- Driving gear of a robot's last axis: it must turn a 64-tooth, module 1.5 wheel at 78 mm centres without play.
- Datum: the shoulder of the gearhead's shaft. The shaft is 10 mm across and 7 mm long, with a 3 mm key and an M4 thread in its end. The wheel's teeth lie from 3 to 13 mm.
- A loose half-gear, 5 mm wide with a 22 mm bore, runs on this part at 2.95 to 7.95 mm, held by a 22 x 1.2 circlip.
- Three springs, 6 mm across and 16 mm long when free, turn the halves apart. They lie half in each, at 19 mm radius, 25.5°, 145.5° and 265.5° from the key. A 3 mm assembly pin passes both halves at 24 mm radius, 205.5°.
- Torque is 4.5 N m at peak, plus 2 N m from the springs; grease lubrication.
- 1,000 a year.

The centres fix the gear: 2 x 78 ÷ 1.5 - 64 = 40 teeth. The loose half takes the rear 5 mm of the wheel's face, so my teeth take the front 5 mm, from 8 to 13 mm.

I use 42CrMo4, turned from quenched and tempered bar and hobbed last, with no heat afterwards to distort it. The worst tooth load is 6.5 ÷ 0.03 = 217 N, and 217 ÷ (5 x 1.5 x 0.39) = 74 MPa at the root, which this steel bears without case hardening.

A hub of 21.96 mm behind the teeth lets the loose half turn with 0.04 mm of play. A groove near its end takes the circlip.

The face toward the loose half has three milled pockets, 3.2 mm deep and 18 mm long, each with a square seat at one end for a spring. A 16 mm recess in front sinks the washer and the M4 screw's seat. The bore stops 0.5 mm beyond the shaft's end, so the washer clamps the gear and not the shaft.

The part in CadQuery (millimetres):

```python
"""J6 pinion."""

import math
import cadquery as cq

J6_MODULE = 1.5
J6_PINION = 40


def polar(radius, angle):
    return radius * math.cos(math.radians(angle)), radius * math.sin(math.radians(angle))


J6_VENT_R, J6_VENT_ANGLE = 24, -60
J6_BACKLASH = 0.06
J6_FACE = 10
J6_HALF = J6_FACE / 2
J6_HUB_R = 11
J6_SPLIT = 8
J6_SPRING_D = 6
J6_SPRING_FITTED = 13
J6_SPRING_FREE = 16
J6_SPRING_R = 19
J6_PIN_ANGLE = J6_VENT_ANGLE - 90 - 180 / J6_PINION
J6_SPRING_ANGLES = [J6_PIN_ANGLE + angle for angle in (60, 180, 300)]
J6_KEYWAY = (3, 6.4)  # DIN 6885 key 3 x 3


def turned_blank(edge=0.3):
    """The turned blank, with a lead-in on each square outside corner."""
    hub, top = J6_HUB_R - 0.02, J6_SPLIT + J6_HALF
    profile = [
        (5.01, edge), (5.01 + edge, 0),
        (hub - edge, 0), (hub, edge),
        (hub, J6_SPLIT),
        (31.5 - edge, J6_SPLIT), (31.5, J6_SPLIT + edge),
        (31.5, top - edge), (31.5 - edge, top),
        (8 + edge, top), (8, top - edge),
        (8, 7.5),
        (5.01 + edge, 7.5), (5.01, 7.5 - edge),
    ]
    return cq.Workplane("XZ").polyline(profile).close().revolve(360, (0, 0, 0), (0, 1, 0))


def spring_pocket(across, length):
    """A pocket in the face toward the other half, for a spring that lies square to +X."""
    return (
        cq.Workplane("XY", origin=(0, 0, J6_SPLIT))
        .center(J6_SPRING_R, length / 2 - J6_SPRING_FITTED / 2)
        .rect(across, length)
        .extrude(J6_SPRING_D / 2 + 0.2)
        .edges("|Z")
        .fillet(1.6)
    )


def involute(module, teeth, backlash):
    """The outline of a 20 degree spur gear with a tooth on +X; its tips reach a little past the blank."""
    pitch = module * teeth / 2
    base, root, tip = pitch * math.cos(math.radians(20)), pitch - 1.25 * module, pitch + 1.05 * module

    def unrolled(r):
        return math.tan(math.acos(base / r)) - math.acos(base / r)

    def half(r):
        return math.degrees((math.pi * module / 2 - backlash) / 2 / pitch + unrolled(pitch) - unrolled(max(r, base)))

    radii = [base, pitch, tip]
    outline = cq.Workplane("XY").moveTo(*polar(base, -half(base)))
    for k in range(teeth):
        here, after = 360 * k / teeth, 360 * (k + 1) / teeth
        rise, fall = ([polar(r, here + s * half(r)) for r in radii] for s in (-1, 1))
        outline = (
            outline.threePointArc(rise[1], rise[2])
            .lineTo(*fall[2])
            .threePointArc(fall[1], fall[0])
            .lineTo(*polar(root, here + half(root)))
            .lineTo(*polar(root, after - half(root)))
            .lineTo(*polar(base, after - half(base)))
        )
    return outline.close()


wheel = turned_blank()

# DIN 471 circlip 22
wheel = wheel.cut(cq.Workplane("XY", origin=(0, 0, 1.6)).circle(12).circle(10.5).extrude(1.3))

# for each spring a pocket with a square seat at one end
width = J6_SPRING_D + 0.4
pocket = spring_pocket(width, J6_SPRING_FREE + 2)
seat = spring_pocket(width + 3.2, 3.6)
for angle in J6_SPRING_ANGLES:
    for cutter in (pocket, seat):
        wheel = wheel.cut(cutter.rotate((0, 0, 0), (0, 0, 1), angle))

# the pin's hole
wheel = wheel.cut(
    cq.Workplane("XY", origin=(0, 0, J6_SPLIT))
    .moveTo(*polar(J6_VENT_R, J6_PIN_ANGLE))
    .circle(3 / 2)
    .extrude(J6_HALF)
)

wheel = wheel.intersect(involute(J6_MODULE, J6_PINION, J6_BACKLASH).extrude(50, both=True))
wheel = wheel.cut(cq.Workplane("XY").box(J6_KEYWAY[1], J6_KEYWAY[0], 100, centered=(False, True, True)))

result = wheel
```
